A 51 g battery pack sits in a frame on a prosthesis simulator, and an ejector pushes it out with about 1.5 N. This part keeps the pack in until a finger pulls it back. It swings on a 2 mm pin, which is the datum. The pack's end face stands 2.3 mm ahead of the pin and its top 12.8 mm above; a notch in that top edge is 8.6 mm wide, 1.6 deep and 1.7 down. A spring, 3 mm across, pushes forward from behind at 6.3 mm above the pin. The frame's opening is 20.1 mm wide and ends 2.4 mm behind the pin and 2.5 mm below it. Two frame lugs at its sides, 17.1 mm apart, reach from 1 to 2 mm ahead of the pin and from 6.8 to 9.8 mm above it; they must hold the part upright while the pack is out. Twenty a year.

The forces are a few newtons, so a small resin lever is enough. It is printed on its side, which draws the lever's profile in the layers.

The plate is 2.2 mm thick and 19.5 mm wide, leaving 0.3 mm each side in the opening. Its hub is 4 mm across with a 2.2 mm bore, free on the pin. At the top an 8 mm wide tab reaches 1.3 mm over the pack's ledge. Its upper edge is sloped, so that a pack pressed in pushes the latch aside. Nine degrees of swing move the top by 12.8 x sin 9 = 2 mm, enough to clear the ledge.

A round pocket, 1 mm deep, keeps the spring in place. The hub is narrowed to 16.5 mm so that it passes between the frame's lugs during assembly. Above it, each edge has a rebate 1 mm deep, whose face rests on a lug when the pack is out.

The model, in CadQuery:

```python
"""Battery latch. A lever about the origin, whose tab lies over the pack's ledge. Its hub passes between the frame's stops, and a rebate in each edge meets them."""

import cadquery as cq

PRINT_PLAY = 0.3
PACK_L = 58
PACK_X = 0.7
PACK_REAR = PACK_X - PACK_L / 2
LATCH_W = 19.5
LATCH_T = 2.2
LATCH_TAB = (1.6, 8, 1.6)
LATCH_PIN_D = 2
LATCH_PIVOT = (PACK_REAR - 2.3, 0, -12.8)
LATCH_STOP, LATCH_STOP_Z = (1, 1.5, 3), -3  # two lugs keep the latch upright while the pack is out
LATCH_SPRING_D = 3
LATCH_SPRING_Z = -6.5

face, top = PACK_REAR - PRINT_PLAY - LATCH_PIVOT[0], -LATCH_PIVOT[2]

hub = cq.Workplane("XZ").circle(face).extrude(LATCH_W / 2, both=True)
lever = (
    cq.Workplane("XZ")
    .center(face - LATCH_T / 2, top / 2)
    .rect(LATCH_T, top)
    .extrude(LATCH_W / 2, both=True)
)
pin = cq.Workplane("XZ").circle((LATCH_PIN_D + 0.2) / 2).extrude(LATCH_W, both=True)
tab = (
    cq.Workplane("XZ")
    .polyline([(face, top), (face, top - LATCH_TAB[2]), (face + LATCH_TAB[0], top - LATCH_TAB[2]), (face + LATCH_TAB[0], top - 1), (face + 0.6, top)])
    .close()
    .extrude(LATCH_TAB[1] / 2, both=True)
)
spring = (
    cq.Workplane("YZ", origin=(face - LATCH_T + 1, 0, LATCH_SPRING_Z + top))
    .circle(LATCH_SPRING_D / 2 + 0.2)
    .extrude(-2)
)
hub_ends = (
    cq.Workplane("XY")
    .rarray(1, LATCH_W, 1, 2)
    .rect(3 * face, 2 * LATCH_STOP[1])
    .extrude(1.5 * face, both=True)
)
rebates = (
    cq.Workplane("XY", origin=(face, 0, LATCH_STOP_Z + top + PRINT_PLAY))
    .rarray(1, LATCH_W, 1, 2)
    .rect(2 * LATCH_STOP[0], 2 * LATCH_STOP[1])
    .extrude(-top)
)

result = hub.union(lever).cut(pin).union(tab).cut(spring).cut(hub_ends).cut(rebates)
```
